The camera arm's shoulder gearbox needs something to stand on. It sits across the top of a rover hull, over a seam between two deck sheets, so your part must bridge from one hull side to the other.

Use the shoulder axis as x = 0, forward positive, and the hull's middle as y = 0. The hull sides offer M4 threads at x -24 and 16, y ±93, and their outer faces are at y ±97. The deck seam is at x -4. The gearbox foot covers x ±27, y ±18.5. It has M4 threads at x ±21, y ±10 and two 4 mm dowels at x ±21, y 0. Under the part the deck is flat, with no room for screw heads. In front, the bar of a solar panel frame lies across the deck from x 28 on, so your part must end before that.

The arm drive can put 40 N m about the shoulder axis into it. It lives outdoors. Five a year.

Forty newton metres about an axis across the hull twists the plate between the gearbox and each side, 20 N m a half. A 6061 plate 59 mm wide and 6 thick sees under 45 MPa, even if the width of two countersinks counts as lost. At each side the two screws are 40 mm apart, so they take 500 N each.

It is cut by laser, 198 mm across, so it covers both hull sides and the deck seam. The gearbox screws come from below in countersinks, because the plate lies flat on the deck.

The front dowel has a reamed hole and sets the gearbox's place. The rear one has a milled slot, 4.1 mm wide with 0.5 mm of travel each way along x. It only sets the heading, so both dowels go in even when their spacing is slightly off.

The model, in CadQuery:

```python
"""Arm base. One dowel places the gearbox; the other, in a slot, only sets its heading."""

import cadquery as cq

CLEAR = {2: 2.4, 3: 3.4, 4: 4.5, 5: 5.5, 6: 6.6}
SINK = {3: 6.8, 4: 9.0, 5: 11.2}
DOWEL = dict(d=4, press=3.98, slip=4.02, slot=4.1, travel=0.5)  # ISO 2338, m6, in reamed holes or a milled slot
HULL_Y = 97
SIDE_T = 8
EDGE_Y = HULL_Y - SIDE_T / 2
ARM_BOX = dict(foot_screw=4, foot_screws=(21, 10))
BASE_T, BASE_X, BASE_SCREWS_X = 6, (130, 189), (138, 178)
SHOULDER_X = 162

BOX_DOWELS = [(s * ARM_BOX["foot_screws"][0], 0) for s in (1, -1)]

(x0, x1), middle = BASE_X, sum(BASE_X) / 2
foot_x, foot_y = ARM_BOX["foot_screws"]

result = (
    cq.Workplane("XY", origin=(middle - SHOULDER_X, 0, 0))
    .box(x1 - x0, 2 * HULL_Y + 4, BASE_T, centered=(True, True, False))
    .edges("|Z")
    .fillet(4)
    # hull screws
    .faces(">Z")
    .workplane(origin=(0, 0, 0))
    .pushPoints([(x - SHOULDER_X, s * EDGE_Y) for x in BASE_SCREWS_X for s in (1, -1)])
    .hole(CLEAR[4])
    # gearbox screws, sunk into the underside
    .faces("<Z")
    .workplane(origin=(0, 0, 0))
    .rarray(2 * foot_x, 2 * foot_y, 2, 2)
    .cskHole(CLEAR[ARM_BOX["foot_screw"]], SINK[ARM_BOX["foot_screw"]], 90)
)

# gearbox dowels: a round hole and a slot along x
result = (
    result.cut(cq.Workplane("XY").pushPoints(BOX_DOWELS[:1]).circle(DOWEL["slip"] / 2).extrude(BASE_T))
    .cut(
        cq.Workplane("XY")
        .pushPoints(BOX_DOWELS[1:])
        .slot2D(2 * DOWEL["travel"] + DOWEL["slot"], DOWEL["slot"])
        .extrude(BASE_T)
    )
)
```
